- Links a breaker mechanism to a door handle that leaves it whenever the door opens.
- Datum: rear face of the door plate, positive toward the operator. The door may stand 3 mm either way.
- Breaker end: 8.1 mm square hub socket with an M4 clamp screw. The fitter cuts the shaft to length, up to 500 mm.
- Handle end: 19 mm funnel, then a square that narrows to 8.1 mm at +17.5. A screw head blocks it at +23.6.
- A 3 mm m6 hardened cross pin must stay between an interlock face at +4 and the end of the socket's slot at +13.
- Loads: 8 N m torque, 450 N pull.
- Droop at the tip from bending: under 1 mm.
- Indoors; 20,000 yearly.

Stock section decides this part. Bright-drawn 8 mm square C45 fits both sockets as it comes, so the shaft is sawn to 500 mm and only its handle end is machined. Zinc plating follows.

Bending under its own weight drops the tip about 0.45 mm. At 8 N m the full length winds up 5°.

The cross pin sits midway between interlock face and slot end, at +8.5, so a 3 mm door error either way just fits. I put its hole 12 mm from the tip. The tip then stands at +20.5 and reaches +23.5 with the door at its nearest, just short of the screw head.

The tip tapers over 6 mm to 2.5 mm diameter, so the funnel can catch it about 8 mm off centre. The hole is reamed to 2.98 mm for a press fit, and it runs right through so that the pin can end flush with the far face.

CAD program (CadQuery, mm):

```python
"""Shaft. z = 0 is the tip."""

from math import radians, tan
import cadquery as cq

SHAFT = 8
SHAFT_L = 500
SHAFT_EDGE = 0.4
TIP_D, TIP_L, TIP_ANGLE = 2.5, 6, 36
CROSS_HOLE = 2.98
CROSS_FROM_TIP = 12


def lean(depth, angle):
    return depth * tan(radians(angle))


def turned(*outline):
    """A round piece from the (radius, z) corners of its outline."""
    return (
        cq.Workplane("XZ")
        .polyline(outline)
        .close()
        .revolve(360, (0, 0, 0), (0, 1, 0))
    )


r = TIP_D / 2 + lean(TIP_L, TIP_ANGLE)
shaft = (
    cq.Workplane("XY")
    .rect(SHAFT, SHAFT)
    .extrude(-SHAFT_L)
    .edges("|Z")
    .fillet(SHAFT_EDGE)
    .cut(turned((TIP_D / 2, 0), (r, 0), (r, -TIP_L)))
)
cross_hole = (
    cq.Workplane("XZ", origin=(0, 0, -CROSS_FROM_TIP))
    .circle(CROSS_HOLE / 2)
    .extrude(SHAFT, both=True)
)

result = shaft.cut(cross_hole)
```
